- Drives the throwing roller of a toy disc launcher, at up to 10,000 rpm.
- Datum: the upper face of the lower bush, on the axle's axis.
- Axle: ground steel, 2 mm, turning with the gear. The next bush's face is at 7 mm, and the gear also keeps the axle from moving endwise.
- Mate: a PA6 gear of 32 teeth, module 0.8, 20°, with its axis 28.85 mm away and its teeth from 2.2 to 6.2 mm. The axle must turn at 0.8 of its speed.
- The nearest wall is 17.5 mm from the axis.
- Torque: 0.8 mN m steady, 4 mN m when jammed.
- 40,000 needed each year.

A ratio of 0.8 against 32 teeth gives 40. At module 0.8 the gear is 33.6 mm across and clears the wall by 0.7 mm. The load is tiny: 4 mN m at a 16 mm radius is 0.25 N on a tooth. Speed decides the rest.

Acetal runs well against the PA6 mate and hardly takes up water, so the gear keeps its size. Both faces are sunk 1.3 mm, which leaves a web of 1.4 mm and a rim about as thick. Even walls shrink evenly, and that keeps the gear round.

The hub is 6.7 mm long, so it floats between the bushes with 0.3 mm of play and holds the axle endwise without a clip. Its ends rub on the bushes, so the mould's gate is on the sunken web. The bore is 1.95 mm, a press fit on the axle, with a lead-in at one end.

The model, in CadQuery:

```python
"""Roller gear. The datum, the upper face of the lower bush, is at z = 63.8."""

import math
import cadquery as cq

BACKLASH = 0.1
BUSH_L = 3
BUSH_ZS = (60.8, 70.8)
AXLE_R = 1
AXLE_GRIP = 0.025
FAST_MODULE = 0.8
ROLLER_TEETH = 40
FAST_LOW = 66
FAST_TOP = 70
FAST_RECESS = 1.3
HUB_R = 2.6


def polar(r, degrees):
    return r * math.cos(math.radians(degrees)), r * math.sin(math.radians(degrees))


def gear(module, teeth, z0, z1):
    """A spur gear of 20 degrees with a tooth on +x, from z0 to z1."""
    pitch, alpha = module * teeth / 2, math.radians(20)
    base, tip, root = pitch * math.cos(alpha), pitch + module, pitch - module * 1.25
    involute = lambda a: math.tan(a) - a
    half = lambda r: math.degrees((math.pi / 2 - BACKLASH / module) / teeth + involute(alpha) - involute(math.acos(min(1, base / r))))
    middle, step = (base + tip) / 2, 360 / teeth

    outline = cq.Workplane("XY", origin=(0, 0, z0)).moveTo(*polar(root, -half(root)))
    for k in range(teeth):
        aim = k * step
        if k:
            outline = outline.lineTo(*polar(root, aim - half(root)))
        outline = (
            outline.lineTo(*polar(base, aim - half(base)))
            .threePointArc(polar(middle, aim - half(middle)), polar(tip, aim - half(tip)))
            .lineTo(*polar(tip, aim + half(tip)))
            .threePointArc(polar(middle, aim + half(middle)), polar(base, aim + half(base)))
            .lineTo(*polar(root, aim + half(root)))
        )
    return outline.close().extrude(z1 - z0)


def shaft_bore(mouth, end):
    """A press fit on a 2 mm shaft, with a lead-in."""
    r, way = AXLE_R - AXLE_GRIP, math.copysign(1, end - mouth)
    return (
        cq.Workplane("XZ")
        .polyline([(0, mouth), (r + 0.35, mouth), (r, mouth + 0.5 * way), (r, end), (0, end)])
        .close()
        .revolve(360, (0, 0), (0, 1))
    )


teeth = ROLLER_TEETH
hub_low = BUSH_ZS[0] + BUSH_L + 0.15
hub_top = BUSH_ZS[1] - 0.15

rim = FAST_MODULE * (teeth / 2 - 1.25) - 1.4
recess = cq.Workplane("XY").circle(rim).extrude(FAST_RECESS + 0.1)
hub = cq.Workplane("XY", origin=(0, 0, hub_low)).circle(HUB_R).extrude(hub_top - hub_low)

result = (
    gear(FAST_MODULE, teeth, FAST_LOW, FAST_TOP)
    .cut(recess.translate((0, 0, FAST_LOW - 0.1)))
    .cut(recess.translate((0, 0, FAST_TOP - FAST_RECESS)))
    .union(hub)
    .cut(shaft_bore(hub_top, hub_low))
)
```
